The head of a pipe camera rolls endlessly on this part, which also passes its wiring and gas. Datum: the head's flat rear face, z rearward.

The head has a 38 mm bore, M3 threads 22 to either side and 24 above and below the axis, and a 3 mm dowel, 12 to the left of the axis and 23 below it seen from behind, that allows one position only. Its face seal lies at radius 21.7. The fixed collar, 56 across, starts at z 5. Two 30 mm lip seals run from z 5.3 to 19.3. Bearings of 25 bore sit at z 22.5 to 29.5 and 51 to 58; a gear of 25 bore with a 4 × 4 × 8 key at z 58 to 66.5.

A slip ring, 12.5 × 22, goes in from the rear; its front plug is 8.5 across. Its lead needs coiled slack, so that the head can be drawn off 70 and unplugged. The head is 22 N at z −101. Wet and gritty at the seals. Yearly: 150.

Corrosion at the seals decides on stainless 316, turned with its bearing, seal and gear seats in one chucking. The 30 mm seal track is ground and hard chromed against grit. From there a taper to 27.3 leads the seals on.

Strength hardly matters: 22 N × 127 mm = 2.8 N m on a 25 mm tube with a 16 bore gives about 2 MPa. The wiring sets the inside. The front bore is 16 wide and reaches to z 44, for the coiled lead. An 11 mm neck passes the 8.5 plug and gives the slip ring a shoulder. The ring sits in a 12.6 bore at the rear, held by an M3 set screw.

The disc is 72 across and 4 thick, so its four screws lie outside the 56 collar and come out with the roll joint still closed. A 37.96 pilot centres the head. A circlip at z 66.5 holds gear and bearings, and a 2.5 cross hole lets gas through to the head.

The model, in OpenSCAD:

```openscad
// Spindle.

$fn = 96;

LEAD_IN = 0.4;  // chamfer on seats, spigots and shaft ends
PLAY = 0.04;  // running and sliding fits, off the shaft
CLEAR_M3 = 3.4;
KEY_B = 4;
KEY_L = 8;
KEY_SEAT = 2.5;
ROLL_SEAL = [30, 40, 7];  // two, back to back with grease between
DISC_D = 72;
DISC_T = 4;
DISC_SCREWS = [for (x = [-22, 22], z = [-24, 24]) [x, z]];  // outside the collar; rolled to the bottom, each takes a straight driver under the housing behind the collar
DISC_DOWEL = [12, -23];  // the head goes on one way up only
// from the disc's front
SPINDLE_D = 25;
SPINDLE_L = 69.5;
SPINDLE_BEARINGS = [22.5, 51];
SPINDLE_GEAR = [58, 66.5];
SPINDLE_BORE = 11;  // the bore passes the slip ring's plug
SPINDLE_SHOULDER = 27.3;
COIL_ROOM = [16, 44];  // diameter and end of the room for the slack that lets the head be drawn off and unplugged
RING_D = 12.5;
RING_L = 22;
BASE_BORE = 38;

ROLL_CLIP = [23.9, 1.3];  // groove for DIN 471 25 x 1.2
SPINDLE_KEY = (SPINDLE_GEAR[0] + SPINDLE_GEAR[1]) / 2;
RING_SEAT = SPINDLE_L - RING_L;
SPINDLE_TRACK = [DISC_T + 1, SPINDLE_BEARINGS[0] - 3.2];

DOWEL_HOLE = 3.1;
DOWEL_MOUTH = 3.7;
GAS_WAY = 2.5;
SET_SCREW = 3;

eps = 0.01;

module spindle_section() {
    r = SPINDLE_D / 2;
    pilot = (BASE_BORE - PLAY) / 2;
    clip = SPINDLE_GEAR[1];
    track = ROLL_SEAL[0] / 2;
    seat = (RING_D + 0.1) / 2;
    coil = COIL_ROOM[0] / 2;
    disc = DISC_D / 2;
    coil_edge = 1;
    disc_edge = 0.5;

    polygon([
        // pilot and disc
        [coil, -3 + coil_edge], [coil + coil_edge, -3],
        [pilot - LEAD_IN, -3], [pilot, -3 + LEAD_IN],
        [pilot, 0],
        [disc - disc_edge, 0], [disc, disc_edge],
        [disc, DISC_T - disc_edge], [disc - disc_edge, DISC_T],
        // seal track and bearing shoulder
        [track - 0.3, DISC_T], [track - 0.3, SPINDLE_TRACK[0]],
        [track, SPINDLE_TRACK[0]], [track, SPINDLE_TRACK[1]],
        [SPINDLE_SHOULDER / 2, SPINDLE_BEARINGS[0]], [r, SPINDLE_BEARINGS[0]],
        // clip groove and shaft end
        [r, clip], [ROLL_CLIP[0] / 2, clip],
        [ROLL_CLIP[0] / 2, clip + ROLL_CLIP[1]], [r, clip + ROLL_CLIP[1]],
        [r, SPINDLE_L - LEAD_IN], [r - LEAD_IN, SPINDLE_L],
        // bore
        [seat + LEAD_IN, SPINDLE_L], [seat, SPINDLE_L - LEAD_IN],
        [seat, RING_SEAT], [SPINDLE_BORE / 2, RING_SEAT],
        [SPINDLE_BORE / 2, COIL_ROOM[1]], [coil, COIL_ROOM[1]]
    ]);
}

// A closed keyway on +x, from its floor outwards.
module key_seat(shaft_d, z) {
    translate([shaft_d / 2 - KEY_SEAT, 0, z])
        rotate([0, 90, 0])
            hull()
                for (s = [-1, 1])
                    translate([s * (KEY_L - KEY_B) / 2, 0, 0])
                        cylinder(d = KEY_B, h = KEY_B);
}

module screw_holes() {
    for (p = DISC_SCREWS)
        translate([p[0], p[1], -eps])
            cylinder(d = CLEAR_M3, h = DISC_T + 2 * eps);
}

module dowel_hole() {
    mouth = (DOWEL_MOUTH - DOWEL_HOLE) / 2;
    translate([-DISC_DOWEL[0], DISC_DOWEL[1], -eps]) {
        cylinder(d = DOWEL_HOLE, h = DISC_T + 2 * eps);
        cylinder(r1 = DOWEL_MOUTH / 2 + eps, r2 = DOWEL_HOLE / 2, h = mouth + eps);
    }
}

// from the housing behind the collar, past the slip ring, to the head
module gas_way() {
    translate([COIL_ROOM[0] / 2 - 0.5, 0, (SPINDLE_BEARINGS[0] + SPINDLE_BEARINGS[1]) / 2])
        rotate([0, 90, 0])
            cylinder(d = GAS_WAY, h = (SPINDLE_D - COIL_ROOM[0]) / 2 + 0.5 + eps);
}

// slip ring's set screw
module set_screw_hole() {
    translate([-SPINDLE_D / 2 - eps, 0, SPINDLE_KEY])
        rotate([0, 90, 0])
            cylinder(d = SET_SCREW, h = (SPINDLE_D - RING_D) / 2 + 0.5 + eps);
}

difference() {
    rotate_extrude($fn = 192) spindle_section();
    key_seat(SPINDLE_D, SPINDLE_KEY);
    screw_holes();
    dowel_hole();
    gas_way();
    set_screw_hole();
}
```
